Users lock a caravan window's stay by turning an M5 screw with their fingers. This is the grip on that screw. Distances are along the screw from the axis of the rod that it clamps.

- The screw is a standard M5 x 20 hexagon screw, 8 mm across flats, with a head 3.5 mm high. When clamped, the underside of its head is at 25.8 mm.
- The screw runs in a fixed boss, 14 mm across, which ends at 18.5 mm. The grip must not reach it before the screw is tight.
- A blind passes 13 mm to one side of the screw's axis.
- Locking takes 0.4 N m, for which 40 N by hand must be enough. Users may apply up to 1 N m.
- The grip must not slip on the screw, in sun or frost, from -30 to 60 °C.
- 20,000 a year.

Finger force sets the diameter and the blind limits it. At 24 mm, 0.4 N m takes 17 N at each side of the rim, and 1 mm stays free beside the blind.

I mould the knob in PA6-GF30 straight over the screw's head, so the hexagon carries the torque and nothing can work loose. The hub round the head is 12.5 mm across, which leaves 1.6 mm outside the hexagon's corners.

The knob is 11.5 mm high and starts at 20 mm, 1.5 mm clear of the boss when tight. It covers the top of the screw's head with about 2 mm.

Six shallow flutes, 1.2 mm deep, give the fingers hold, with edges rounded for the hand. Solid, the knob would be thick enough to sink and warp. A ring-shaped core from below, 8.5 mm deep, separates hub and rim and leaves a 3 mm top.

The part in FreeCAD (millimetres):

```python
"""Knob. Moulded over the clamp screw. z = 0 is the underside of the screw's head, 25.8 mm from the rod's axis; +z points away from the rod."""

import FreeCAD as App
import Part
from FreeCAD import Vector
from math import acos, cos, degrees, radians, sin, tan

DRAFT = 1
CLAMP_D = 5
CLAMP_L = 20
CLAMP_HEAD = 3.5
PAD_TOP = 5.8
NUT_AF = 8
KNOB_D, KNOB_L, KNOB_FROM, KNOB_EDGE, FLUTES, FLUTE_R, FLUTE_DEPTH = 24, 11.5, 20, 2, 6, 5, 1.2
KNOB_HUB, KNOB_ROOM, KNOB_TOP = 12.5, 17.5, 3
SCREW_HEAD_AT = PAD_TOP + CLAMP_L

ORIGIN = Vector(0, 0, 0)
Z = Vector(0, 0, 1)


def polar(r, a, z=0):
    return Vector(r * cos(radians(a)), r * sin(radians(a)), z)


def make_clamp_screw():
    corner = NUT_AF / 2 / cos(radians(30))
    hexagon = [polar(corner, a) for a in range(0, 361, 60)]
    head = Part.Face(Part.makePolygon(hexagon)).extrude(Vector(0, 0, CLAMP_HEAD))
    shank = Part.makeCylinder(CLAMP_D / 2, CLAMP_L, Vector(0, 0, -CLAMP_L))
    return head.fuse(shank)


bottom = KNOB_FROM - SCREW_HEAD_AT

# Rim outline, in order: centre, radius, start angle, end angle, 1 for convex or -1 for hollow
corner_r = KNOB_EDGE + 1
flute_at = KNOB_D / 2 + FLUTE_R - FLUTE_DEPTH
corner_at = KNOB_D / 2 - corner_r
reach = FLUTE_R + corner_r
b = degrees(acos((corner_at**2 + flute_at**2 - reach**2) / (2 * corner_at * flute_at)))
f = degrees(acos((reach**2 + flute_at**2 - corner_at**2) / (2 * reach * flute_at)))
pitch = 360 / FLUTES
rim = []
for i in range(FLUTES):
    a = pitch * (i + 0.5)
    rim += [
        (polar(corner_at, a - b), corner_r, a - b, a + f, 1),
        (polar(flute_at, a), FLUTE_R, a + 180 - f, a + 180 + f, -1),
        (polar(corner_at, a + b), corner_r, a - f, a + b, 1),
        (ORIGIN, KNOB_D / 2, a + b, a + pitch - b, 1),
    ]

# Each arc of the rim carries a drafted, conical wall
inset = KNOB_L * tan(radians(DRAFT))
faces = []
base_edges = []
top_edges = []
for centre, r, start, end, side in rim:
    r_top = r - side * inset
    line = Part.makeLine(
        centre + polar(r, start, bottom),
        centre + polar(r_top, start, bottom + KNOB_L),
    )
    faces.append(line.revolve(centre, Z, end - start))
    base_edges.append(Part.makeCircle(r, centre + Vector(0, 0, bottom), Z, start, end))
    top_edges.append(Part.makeCircle(r_top, centre + Vector(0, 0, bottom + KNOB_L), Z, start, end))
faces.append(Part.Face(Part.Wire(base_edges)))
faces.append(Part.Face(Part.Wire(top_edges)))
shell = Part.makeShell(faces)
shell.sewShape()
knob = Part.makeSolid(shell)
knob = knob.makeFillet(
    KNOB_EDGE,
    [e for e in knob.Edges if e.BoundBox.ZMin > bottom + KNOB_L - 0.01],
)

lean = (KNOB_L - KNOB_TOP) * tan(radians(DRAFT))
top = bottom + KNOB_L - KNOB_TOP
room = Part.Face(Part.makePolygon([
    Vector(KNOB_HUB / 2, 0, bottom),
    Vector(KNOB_ROOM / 2, 0, bottom),
    Vector(KNOB_ROOM / 2 - lean, 0, top),
    Vector(KNOB_HUB / 2 + lean, 0, top),
    Vector(KNOB_HUB / 2, 0, bottom),
])).revolve(ORIGIN, Z, 360)

result = knob.cut(room).cut(make_clamp_screw())
Part.show(result)
```
